The short-circuit release of a 32 A type B breaker needs its coil. The release acts at about 570 ampere-turns, and must do so between 3 and 5 times the rating, 96 to 160 A. The coil also carries 32 A for long.

Everything is placed from the coil's axis and the underside of the yoke's upper arm.
- An insulating sleeve, 5.9 mm outside, stands on the axis.
- The yoke's arms are 17.7 mm apart inside. Its back is 5.8 mm in front of the axis.
- One end of the coil joins the upper arm, which is 9 mm wide and ends 4.2 mm behind the axis.
- The other end joins the terminal strap. This is 6 mm wide and 1.2 mm thick, and stands upright with its middle 6.2 mm behind the axis, from 7.7 to 18.1 mm down.

Quantity: 250,000 a year.

Turns come first. With 5.5 turns the release acts at 570 / 5.5 = 104 A, or 3.2 times the rating. At 6.5 turns it would act at 88 A, below the band. The half turn also brings both ends out toward the rear, where strap and yoke are.

The coil is wound from enamelled copper wire of 2.4 mm, which carries 32 / 4.5 = 7.1 A/mm². It is stiff enough to need no bobbin. The bore is 6 mm, an easy fit on the sleeve, and the outside 10.8 mm, 0.4 mm short of the yoke's back. At a pitch of 2.6 mm the winding is 16.7 mm high and fits between the arms with 1 mm to spare.

As the bore equals the strap's width, the lower lead runs straight back to the strap's edge. There it turns up, with 3 mm of straight wire to weld. The upper lead runs back under the yoke's arm and ends at its rear edge.

CAD program (CadQuery, mm):

```python
"""Coil B32."""

import math
import cadquery as cq

COIL_U = 33
MCB_SOLENOID_U = (28.8, 39.8)
STRAP_W = 6
RISER_U = 26.8
COIL_KNEE = 0.4
COIL_FOOT = 3
COILS = {16: (1.6, 9.5, 1.68), 32: (2.4, 5.5, 2.6)}  # amps: wire, turns, pitch; all trip near 570 ampere-turns, 3.2 to 3.8 x the rating
amps = 32

wire, turns, pitch = COILS[amps]
radius, height, knee = (STRAP_W + wire) / 2, turns * pitch, wire + COIL_KNEE
bottom, top = -height - wire / 2, -wire / 2
slope = math.atan2(pitch, 2 * math.pi * radius)
run, rise = math.cos(slope), math.sin(slope)

# half turns of the winding, from the bottom up
half = cq.Wire.makeHelix(pitch, pitch / 2, radius)
halves = [
    half.moved(cq.Location((0, 0, bottom + k * pitch / 2), (0, 0, 1), 180 * k - 90))
    for k in range(int(2 * turns))
]

# lower lead: down the riser, round the knee and into the winding
riser_x = RISER_U - COIL_U
low_x, low_z = -0.25 * run, bottom - 0.25 * rise
bend = knee * math.tan(slope / 2)
lower = (
    cq.Workplane("XZ", origin=(0, -radius, 0))
    .moveTo(riser_x, low_z + knee + COIL_FOOT)
    .lineTo(riser_x, low_z + knee)
    .tangentArcPoint((riser_x + knee, low_z), relative=False)
    .lineTo(low_x - bend, low_z)
    .tangentArcPoint((low_x + bend * run, low_z + bend * rise), relative=False)
    .lineTo(0, bottom)
    .wire()
)

# upper lead: out of the winding and level to the solenoid's end
high_x, high_z = -0.3 * run, top + 0.3 * rise
bend = wire * math.tan(slope / 2)
upper = (
    cq.Workplane("XZ", origin=(0, radius, 0))
    .moveTo(0, top)
    .lineTo(high_x + bend * run, high_z - bend * rise)
    .tangentArcPoint((high_x - bend, high_z), relative=False)
    .lineTo(MCB_SOLENOID_U[0] - COIL_U, high_z)
    .wire()
)

path = cq.Wire.assembleEdges(
    [
        *lower.val().Edges(),
        *[edge for h in halves for edge in h.Edges()],
        *upper.val().Edges(),
    ]
)
start = cq.Plane((riser_x, -radius, low_z + knee + COIL_FOOT), (-1, 0, 0), (0, 0, -1))
coil = cq.Workplane(start).circle(wire / 2).sweep(path, transition="transformed")

result = coil
```
